- Spacer between a gearbox's torque arm and the conveyor frame.
- The arm is a 5 mm plate with an 11 mm hole. The frame plate is 10 mm thick and tapped M10.
- Their facing surfaces are parallel and 23 mm apart.
- One M10 x 40 screw passes through the arm and the spacer into the frame.
- The screw line is 100 mm from the gearbox shaft. Peak torque is 55 N m, so 550 N acts across the screw.
- Indoors, with paper dust.
- Ten a year.

A bare screw across a 23 mm gap would bend under the arm's 550 N. A sleeve clamped between the plates lets the screw stay in tension while friction at the end faces takes the side load.

It is a 23 mm length of 20 mm round S235, drilled 11 mm and parted off on a lathe, then zinc plated. Turning leaves the ends square, which matters because they set the arm parallel to the frame.

The ring between 11 and 20 mm has 219 mm² of area. With an assumed 25 kN of screw tension it is pressed to 114 MPa, about half the yield strength of S235. The 0.5 mm of clearance around the screw makes assembly easy.

The model, in CadQuery:

```python
"""Torque sleeve."""

import cadquery as cq

CLEAR = {4: 4.5, 5: 5.5, 6: 6.6, 8: 9, 10: 11, 12: 14, 14: 15.5}  # clearance holes by screw size; the 11 for M10 is ISO 273 medium
BED_BEARER_X = (-700, 620)
CHEEK_T = 10
GEARBOX_X = 700
GEARBOX_W = 84
TORQUE_ARM_T = 5
SLEEVE_D, SLEEVE_L = 20, GEARBOX_X - GEARBOX_W / 2 - TORQUE_ARM_T - BED_BEARER_X[1] - CHEEK_T

result = (
    cq.Workplane("XY")
    .circle(SLEEVE_D / 2)
    .circle(CLEAR[10] / 2)
    .extrude(SLEEVE_L)
)
```
